- Rotating top of a small drone motor, which carries the propeller. Datum: z = 0 on the arm's top face.
- A hardened 2 mm shaft is pressed in from below. Its head, 2.02 mm h5 from z = 12.4 to 17.4, needs a 2 mm H7 bore; its 1.6 mm nose stops on the bore's floor at z = 18.3. The shim on the upper bearing ends at z = 12.4.
- Steel ring, 19 mm bore and 20.6 mm outside, from z = 4.8 to 11.8; the bell must centre it.
- Twelve magnets inside the ring, each 24 degrees wide, tops at z = 10.8, evenly spaced.
- Fixed coils reach z = 11.9 out to radius 7 and need cooling air.
- Propellers have 5 mm bores with a 0.4 mm lead-in at the foot, and hubs 5 to 6.8 mm thick, under M5 nuts 6.6 mm tall.
- 4.2 N upward, 0.05 N m peak, up to 47,000 rpm.
- 1,200 a year.

The propeller's pull goes straight from the nut through the stub to the shaft, so the stub matters most. I turn it in one piece with the bell from 7075 aluminium.

It stands 13.5 mm above its seat, enough for the thickest hub and its nut: 6.8 + 6.6 = 13.4 mm. The thread starts 4 mm up, so a 5 mm hub also clamps. The shaft's bore ends 3.8 mm up, below the thread, so the two never weaken the same section.

Ten ribs, 1 mm wide, join the hub to the rim. They carry torque and the ring, not thrust, and the windows between them cool the coils. The underside clears the coils by 0.5 mm.

A 19.03 mm spigot presses into the ring. It is turned in one chucking with the shaft bore, so both run true. Below it, milled teeth 0.8 mm tall leave gaps of 24.4 degrees that space the magnets.

The model, in CadQuery:

```python
"""Bell."""

from math import asin, cos, radians, sin, tan
import cadquery as cq

M5 = 5
TUBE_TOP = 12.1
STATOR_Z = 4.8
MAGNETS = 12
MAGNET_ANGLE = 24
RING_OD, RING_ID, RING_H = 20.6, 19, 7
RING_TOP = STATOR_Z + RING_H
SPIGOT_D, SPIGOT_ID, SPIGOT_H = RING_ID + 0.03, 17.4, 1  # pressed into the flux ring, which it centres
COMB_H, COMB_PLAY = 0.8, 0.4  # teeth under the spigot that space the magnets: their height, and a magnet's play in degrees
SHIM_T = 0.3
BELL_FLOOR = TUBE_TOP + SHIM_T
BELL_FLOOR_D, RIM_TOP, SEAT_Z, SEAT_D = 14, 12.5, 14.5, 11
BELL_CROWN = [(9.5, RIM_TOP), (8, 13.7), (SEAT_D / 2, SEAT_Z)]
RIB_PAIRS, RIB_GAP, RIB_W, VENT_IN, VENT_OUT, VENT_R = 5, 3, 1, 4.4, 8.2, 0.8
STUB_TOP = 28
STUB_ROOT_R = 0.3
SHAFT_BORE, SHAFT_BORE_DEPTH, SHAFT_PILOT, SHAFT_PILOT_DEPTH = 2, 5.3, 1.9, 5.9

spigot_z = RING_TOP - SPIGOT_H
comb_z, bore_top, pilot_top = spigot_z - COMB_H, BELL_FLOOR + SHAFT_BORE_DEPTH, BELL_FLOOR + SHAFT_PILOT_DEPTH


def rib_fields():
    """The hollows between the bell's ribs: one between each pair, one between two pairs. They run out through the rim."""
    far, half = RING_OD / 2 + 2, radians(180 / RIB_PAIRS)
    apex = (RIB_GAP / 2 + RIB_W) / sin(half)
    side = (far - apex) * tan(half)
    plane = cq.Workplane("XY", origin=(0, 0, RIM_TOP))
    slot = (
        plane.polyline([(far, RIB_GAP / 2), (VENT_IN, RIB_GAP / 2), (VENT_IN, -RIB_GAP / 2), (far, -RIB_GAP / 2)])
        .close()
        .extrude(SEAT_Z - RIM_TOP)
        .edges("|Z").edges("<X").fillet(1.2)
    )
    wedge = (
        plane.polyline([(far, side), (apex, 0), (far, -side)])
        .close()
        .extrude(SEAT_Z - RIM_TOP)
        .edges("|Z").edges("<X").fillet(VENT_R)
    )
    return [slot, wedge.rotate((0, 0, 0), (0, 0, 1), 180 / RIB_PAIRS)]


def vent(inner, angle, inner_r):
    """A window from the inner corners out to VENT_OUT, where it spans angle to each side of x."""
    x, y = VENT_OUT * cos(angle), VENT_OUT * sin(angle)
    return (
        cq.Workplane("XY", origin=(0, 0, spigot_z))
        .polyline([(x, y), *inner, (x, -y)])
        .threePointArc((VENT_OUT, 0), (x, y))
        .close()
        .extrude(SEAT_Z - spigot_z)
        .edges("|Z").edges("<X").fillet(inner_r)
        .edges("|Z").edges(">X").fillet(VENT_R)
    )


def vents():
    half = radians(180 / RIB_PAIRS)
    offset = RIB_GAP / 2 + RIB_W
    slot = vent([(VENT_IN, RIB_GAP / 2), (VENT_IN, -RIB_GAP / 2)], asin(RIB_GAP / 2 / VENT_OUT), 1.2)
    wedge = vent([(offset / sin(half), 0)], half - asin(offset / VENT_OUT), VENT_R)
    return [slot, wedge.rotate((0, 0, 0), (0, 0, 1), 180 / RIB_PAIRS)]


def magnet_notch():
    """The gap between two teeth of the comb. It runs out on both sides of the spigot."""
    slope = tan(radians((MAGNET_ANGLE + COMB_PLAY) / 2))
    near, far = SPIGOT_ID / 2 - 2, SPIGOT_D / 2 + 2
    return (
        cq.Workplane("XY", origin=(0, 0, comb_z))
        .polyline([(near, -near * slope), (far, -far * slope), (far, far * slope), (near, near * slope)])
        .close()
        .extrude(COMB_H)
    )


bell = (
    cq.Workplane("XZ")
    .polyline([
        (SHAFT_BORE / 2 + 0.2, BELL_FLOOR), (BELL_FLOOR_D / 2, BELL_FLOOR), (SPIGOT_ID / 2, RING_TOP - 0.4), (SPIGOT_ID / 2, comb_z),
        (SPIGOT_D / 2 - 0.2, comb_z), (SPIGOT_D / 2, comb_z + 0.2), (SPIGOT_D / 2, RING_TOP), (RING_OD / 2, RING_TOP),
        (RING_OD / 2, RIM_TOP - 0.2), (RING_OD / 2 - 0.2, RIM_TOP), *BELL_CROWN,
        (M5 / 2, SEAT_Z), (M5 / 2, STUB_TOP - 0.5), (M5 / 2 - 0.5, STUB_TOP), (0, STUB_TOP), (0, pilot_top),
        (SHAFT_PILOT / 2, pilot_top), (SHAFT_PILOT / 2, bore_top), (SHAFT_BORE / 2, bore_top), (SHAFT_BORE / 2, BELL_FLOOR + 0.2),
    ])
    .close()
    .revolve(360, (0, 0, 0), (0, 1, 0))
    .edges("%CIRCLE")
    .filter(lambda e: abs(e.Center().z - SEAT_Z) < 0.01 and abs(e.radius() - M5 / 2) < 0.01)
    .fillet(STUB_ROOT_R)
)
for tools, count in ((rib_fields(), RIB_PAIRS), (vents(), RIB_PAIRS), ([magnet_notch()], MAGNETS)):
    for tool in tools:
        for i in range(count):
            bell = bell.cut(tool.rotate((0, 0, 0), (0, 0, 1), i * 360 / count))

result = bell
```
